A drone's camera turret hangs through an opening in the belly hatch. This liner keeps the wind out of the body round it, and must let the hatch come off while turret and liner stay in place. Measured from the turret's pan axis at the underside of a 4 mm deck, the hatch opening runs from 101.8 mm aft to 153.8 mm forward and 77.8 mm to each side, with 66.8 mm corners; the belly skin lies 87 to 90 mm down on the centreline and curves up some 15 mm at the sides; and the deck has four 2.4 mm holes, 67 mm aft and 65 mm forward, 44 mm to each side. The turret enters from below, led by a 72 mm flange on a fixed housing 45 mm across, which ends 52 mm down, and its 122 mm drum turns with its top 57 mm down, in an air pressure of about 0.4 kPa; 60 liners are needed a year.

The liner has to hang from the deck and touch nothing else. I sinter it in PA12 as one piece, because its lower edge must follow a doubly curved skin and its posts would otherwise be separate parts.

The outline stands 0.8 mm inside the hatch opening all round, so the hatch drops past it. Walls and roof are 1.5 mm. The roof's upper face is 47 mm below the deck, which leaves 8.5 mm of air over the turning drum. A 76 mm hole passes the 72 mm flange with 2 mm to spare on each side. Once the turret is up, though, only its 45 mm housing stands in that hole, and the 15.5 mm ring left open round it, 29 cm², would let the wind into the body. So I ask the turret's designer for a ring of soft foam, 45 mm inside, 78 mm outside and 8 mm thick, glued round the housing from 42 to 50 mm below the deck: it goes up with the turret and plugs the hole, stays 2 mm above the screw heads that turn under the housing, and is all that may touch the liner besides the deck. The turret still lacks this ring, and until it has one the wind gets in there.

Four 8 mm posts reach up to the deck. Their 1.8 mm pilot holes, 8 mm deep, take 2.2 mm tapping screws from above. At 0.4 kPa the roof sees about 12 N, or 3 N a post, so nothing larger is needed. The lower edge is cut to the belly's own surface and ends flush with it.

CAD program (FreeCAD, mm):

```python
"""Turret well. A dark liner that keeps the wind out of the pod, the drone's body. It hangs from the deck, so that the hatch comes off over it and the turret.

x runs forward, y to the left, z up; the pan axis stands at x = 259, y = 0, and the deck's underside lies at z = 312."""

import FreeCAD as App
import Part
from FreeCAD import Vector
from math import cos, hypot, radians, sin, sqrt

PILOT_D = 1.8  # for 2.2 mm tapping screws
POD = ((652, 8, 294, 310, 2), (640, 23, 279, 331, 2.1), (610, 44, 258, 365, 2.2), (550, 69, 241, 404, 2.3), (450, 95, 227, 438, 2.5), (300, 114, 222, 462, 2.8),
       (150, 120, 223, 472, 2.9), (0, 121, 224, 474, 3), (-150, 122, 224, 468, 3), (-287, 120, 225, 454, 3))
COVER_X = (3, 555)
DECK_Z = 312
TURRET = (259, 0, 172)
WELL_X, WELL_HALF, WELL_R, WELL_TOP, WELL_WALL, WELL_HOLE_D = (158, 412), 77, 66, 265, 1.5, 76  # the hole passes the turret's flange; a foam ring, still to be added to the turret's housing, must plug it
WELL_POSTS, WELL_POST_D = [(x, y) for x in (192, 324) for y in (-44, 44)], 8


def studs(places, d, z):
    """A pattern of bosses or holes, each from z[0] to z[1]."""
    return [Part.makeCylinder(d / 2, z[1] - z[0], Vector(x, y, z[0])) for x, y in places]


def smooth(xs, ys, x):
    """A curve through the given values that never overshoots them."""
    rates = [(d - c) / (b - a) for a, b, c, d in zip(xs, xs[1:], ys, ys[1:])]
    slopes = [rates[0], *(2 * p * q / (p + q) if p * q > 0 else 0 for p, q in zip(rates, rates[1:])), rates[-1]]
    k = min(max(sum(a <= x for a in xs) - 1, 0), len(xs) - 2)
    h = xs[k + 1] - xs[k]
    t = (x - xs[k]) / h
    return (1 + 2 * t) * (1 - t) ** 2 * ys[k] + t * (1 - t) ** 2 * h * slopes[k] + t * t * (3 - 2 * t) * ys[k + 1] + t * t * (t - 1) * h * slopes[k + 1]


def row_at(rows, x):
    """Half width, bottom, top and fullness of a body at x. The first row is its round end."""
    run = [sqrt(abs(r[0] - rows[0][0]) + 1) for r in rows]
    return [smooth(run, [r[i] for r in rows], sqrt(abs(x - rows[0][0]) + 1)) for i in range(1, 5)]


def girth(rows, x, count=32):
    """(y, z) points round a body, from its crown."""
    half, low, high, n = row_at(rows, x)
    ways = [(sin(radians(360 * k / count)), cos(radians(360 * k / count))) for k in range(count)]
    reach = [(abs(u) ** n + abs(v) ** n) ** (-1 / n) for u, v in ways]
    return [(half * u * r, (low + high) / 2 + (high - low) / 2 * v * r) for (u, v), r in zip(ways, reach)]


def body(rows, span):
    """A smooth solid through a body's sections, at even steps along its flank."""
    fine = [span[0] + (span[1] - span[0]) * k / 200 for k in range(201)]
    flank = [(x, row_at(rows, x)[0]) for x in fine]
    run = [0]
    for p, q in zip(flank, flank[1:]):
        run.append(run[-1] + hypot(q[0] - p[0], 2 * (q[1] - p[1])))
    count = max(3, round(run[-1] / 20))
    sections = []
    for k in range(count + 1):
        x = smooth(run, fine, run[-1] * k / count)
        curve = Part.BSplineCurve()
        curve.interpolate(Points=[Vector(x, y, z) for y, z in girth(rows, x)], PeriodicFlag=True, Parameters=[float(i) for i in range(33)])
        sections.append(Part.Wire([curve.toShape()]))
    return Part.makeLoft(sections, True, False, False, 8)  # solid, smooth, open, up to degree 8


LIP_X = (COVER_X[1] + 6, COVER_X[0] - 9)  # the length of body to which the liner is trimmed


def well_block(grow, top):
    """A block with round corners, from the turret's foot up to top."""
    box = Part.makeBox(WELL_X[1] - WELL_X[0] + 2 * grow, 2 * (WELL_HALF + grow), top - TURRET[2],
                       Vector(WELL_X[0] - grow, -WELL_HALF - grow, TURRET[2]))
    return box.makeFillet(WELL_R + grow, [e for e in box.Edges if e.BoundBox.ZLength > 1])


well = well_block(0, WELL_TOP)
well = well.cut(well_block(-WELL_WALL, WELL_TOP - WELL_WALL))
well = well.cut(studs([TURRET[:2]], WELL_HOLE_D, (TURRET[2], WELL_TOP)))
well = well.common(body(POD, LIP_X))
well = well.fuse(studs(WELL_POSTS, WELL_POST_D, (WELL_TOP, DECK_Z))).removeSplitter()
well = well.cut(studs(WELL_POSTS, PILOT_D, (DECK_Z - 8, DECK_Z)))

result = well
Part.show(result)
```
